The bed of the upper slide in a cross table. Datum: middle of its underside, x toward the motor, z up.

- Travel 210; carriage 130 long; a 16 mm buffer at each end; screw bearing and coupling take 68 at the motor end.
- Below: M6 threads at x = -71 and 41, y = ±56; dowels of 5 mm at (-71, 10) and (41, -10).
- Above: two 15 mm rails, x = -215 to 135, y = ±42, seats at z = 12, M4 screws at 60 pitch. One rail needs a datum edge.
- Bearing block at x = 165: M6 at y = ±20, dowels at ±28.
- End plates: M5 at y = 0, ±56, dowels at ±28, all at z = 6.5.
- Guide blocks reach y = ±59. Two 6 mm thick sensors stand beside them at z = 33, inside the +y side, each held through it by two M3 screws: x = -179 and -170, and x = 129 and 138.
- Load: 353 N, up to 139 from the middle.
- 120 a year; a longer slide with the same rails needs 120 more.

Buffers, carriage, travel and bearing end add up to 32 + 130 + 210 + 68 = 440 mm, which is the length.

The section is constant, and a second slide can share it, so an extruded channel in aluminium 6063-T6 pays for its die. It is 140 mm wide, with a 13 mm floor and 4 mm sides 52 high. The sides' inner faces at ±66 leave 1 mm between sensor and guide block.

Only the working faces are milled. The rail seats go 1 mm into the floor. One has its outer shoulder against the rail as the datum; the other leaves 0.5 mm, so the second rail can follow the first. The mounting screws are counterbored beside the rails.

With the load at the end of travel, 68 mm beyond the nearest mounting screws, bending is 353 × 68 = 24 N m. That makes about 4 MPa at the top of the sides, so strength is ample. The section has 245 000 mm⁴ and the screw rows are 112 mm apart, so the load sinks by 353 × 68² × (68 + 112) / (3 × 69 000 × 245 000) = 0.006 mm: stiffness is ample too.

The model, in FreeCAD:

```python
"""Y base."""

import FreeCAD as App
import Part
from FreeCAD import Vector

X, Y, Z = Vector(1, 0, 0), Vector(0, 1, 0), Vector(0, 0, 1)
SIDES = (-1, 1)


def grid(us, vs):
    return [(u, v) for u in us for v in vs]


def corners(u, v, about=(0, 0)):
    return [(about[0] + i * u, about[1] + j * v) for i in SIDES for j in SIDES]


def row(middle, pitch, count):
    return [middle + pitch * (k - (count - 1) / 2) for k in range(count)]


def at_x(x, pattern):
    return [Vector(x, y, z) for y, z in pattern]


def at_z(z, pattern):
    return [Vector(x, y, z) for x, y in pattern]


def moved(place, pattern):
    points = [place.multVec(p) for p in at_z(0, pattern)]
    return [(p.x, p.y) for p in points]


PITCH = {3: 0.5, 4: 0.7, 5: 0.8, 6: 1, 8: 1.25, 10: 1.5, 12: 1.75, 16: 2}
CLEAR = {3: 3.4, 4: 4.5, 5: 5.5, 6: 6.6, 8: 9, 10: 11, 12: 13.5}
SINK = {3: 6.5, 4: 7.6, 5: 9.5, 6: 11, 8: 15, 10: 18}
DOWEL, DOWEL_IN, LEAD_IN = 5, 10, 0.5  # ISO 2338
PRESSED, SLIP = DOWEL - 0.02, DOWEL + 0.02
Y_HALF = 220
Y_AHEAD = 15
SLIDE_HALF = 70
SLIDE_WALL = 4
SLIDE_FLOOR = 13
SLIDE_SIDE = 52
RAIL_Y = 42
RAIL_SEAT = 12
CARRIAGE_HALF = 65
MOUNT = 56
BLOCKS_AT = corners(33, RAIL_Y)
FIXED_END, BEARING_BLOCK, BLOCK_BOLTS, BLOCK_DOWELS = 42, 26, (-20, 20), (-28, 28)
BUFFER = 16
BLOCK_STEEL = 20
SENSOR_SCREWS = (9, 18)
SENSOR_Z = 33
OVERTRAVEL = 4
END_SCREWS = [(y, SLIDE_FLOOR / 2) for y in (-MOUNT, 0, MOUNT)]
END_DOWELS = [(y, SLIDE_FLOOR / 2) for y in (-28, 28)]
WING_DOWELS = [(-10, -MOUNT), (10, MOUNT * -1)] if False else [(-10, -MOUNT), (10, MOUNT)]
Y_SEAT = App.Placement(Vector(0, Y_AHEAD, 0), App.Rotation(Z, 90))
Y_MOUNTS = corners(MOUNT, MOUNT, (-Y_AHEAD, 0))


def block(x, y, z):
    """A box between pairs of coordinates."""
    return Part.makeBox(x[1] - x[0], y[1] - y[0], z[1] - z[0], Vector(x[0], y[0], z[0]))


def drill(part, points, way, d, depth):
    return part.cut([Part.makeCylinder(d / 2, depth, p, way) for p in points])


def tap(part, points, way, m, depth, blind=False):
    """A thread at its major diameter; the core hole of a blind one runs three pitches deeper."""
    part = drill(part, points, way, m, depth)
    if blind:
        part = drill(part, points, way, round(m - PITCH[m], 1), depth + 3 * PITCH[m])
    return part


def counterbore(part, points, way, m, head, depth):
    part = drill(part, points, way, CLEAR[m], depth)
    return drill(part, points, way, SINK[m], head)


def lead_in(part, points, way, d):
    return part.cut([Part.makeCone(d / 2 + LEAD_IN, d / 2, LEAD_IN, p, way) for p in points])


def seat_bore(part, points, way, d, depth):
    part = drill(part, points, way, d, depth)
    return lead_in(part, points, way, d)


def dowel_holes(part, points, way):
    """A blind reamed hole, PRESSED; its core hole runs 1 deeper."""
    part = seat_bore(part, points, way, PRESSED, DOWEL_IN)
    return drill(part, points, way, DOWEL - 0.2, DOWEL_IN + 1)


def slide_travel(half):
    """The carriage's places at the two buffers."""
    return -half + BUFFER + CARRIAGE_HALF, half - FIXED_END - BEARING_BLOCK - BUFFER - CARRIAGE_HALF


def sensor_places(half):
    """Where the steel of the leading guide block stands, shortly before each buffer."""
    return [end + side * (BLOCKS_AT[-1][0] + BLOCK_STEEL - OVERTRAVEL) for end, side in zip(slide_travel(half), SIDES)]


def sensor_screws(half):
    return [Vector(x + u, SLIDE_HALF, SENSOR_Z) for x in sensor_places(half) for u in SENSOR_SCREWS]


def rail_span(half):
    return 5 - half, half - 85


def rail_holes(half):
    start, end = rail_span(half)
    return row((start + end) / 2, 60, int((end - start) // 60) + 1)


def slide_section():
    """The extruded channel, before its rail seats are milled."""
    half = [(SLIDE_HALF, 0), (SLIDE_HALF, SLIDE_SIDE), (SLIDE_HALF - SLIDE_WALL, SLIDE_SIDE), (SLIDE_HALF - SLIDE_WALL, SLIDE_FLOOR)]
    return half + [(-y, z) for y, z in reversed(half)]


def block_places(half, ys):
    return grid([half - FIXED_END - BEARING_BLOCK / 2], ys)


def slide_base(half, mounts, dowels):
    outline = at_x(-half, slide_section())
    part = Part.Face(Part.makePolygon(outline + outline[:1])).extrude(X * (2 * half))

    length, seat = (-half, half), (RAIL_SEAT, SLIDE_FLOOR)
    part = part.cut(block(length, (RAIL_Y - 9.5, RAIL_Y + 7.5), seat))  # its outer shoulder is the datum
    part = part.cut(block(length, (-RAIL_Y - 8, 9.5 - RAIL_Y), seat))
    x = block_places(half, [0])[0][0]
    reach = BEARING_BLOCK / 2 + 2
    part = part.cut(block((x - reach, x + reach), (-RAIL_Y, RAIL_Y), seat)).removeSplitter()

    part = tap(part, at_z(RAIL_SEAT, grid(rail_holes(half), (-RAIL_Y, RAIL_Y))), -Z, 4, RAIL_SEAT)
    part = tap(part, at_z(RAIL_SEAT, block_places(half, BLOCK_BOLTS)), -Z, 6, RAIL_SEAT)
    part = seat_bore(part, at_z(RAIL_SEAT, block_places(half, BLOCK_DOWELS)), -Z, PRESSED, RAIL_SEAT)
    part = drill(part, at_z(SLIDE_FLOOR, dowels), -Z, SLIP, SLIDE_FLOOR)
    part = counterbore(part, at_z(SLIDE_FLOOR, mounts), -Z, 6, 6.5, SLIDE_FLOOR)
    part = drill(part, sensor_screws(half), -Y, CLEAR[3], SLIDE_WALL)
    for end in SIDES:
        part = tap(part, at_x(end * half, END_SCREWS), X * -end, 5, 12, blind=True)
        part = dowel_holes(part, at_x(end * half, END_DOWELS), X * -end)
    return part.removeSplitter()


result = slide_base(Y_HALF, Y_MOUNTS, moved(Y_SEAT.inverse(), WING_DOWELS))
Part.show(result)
```
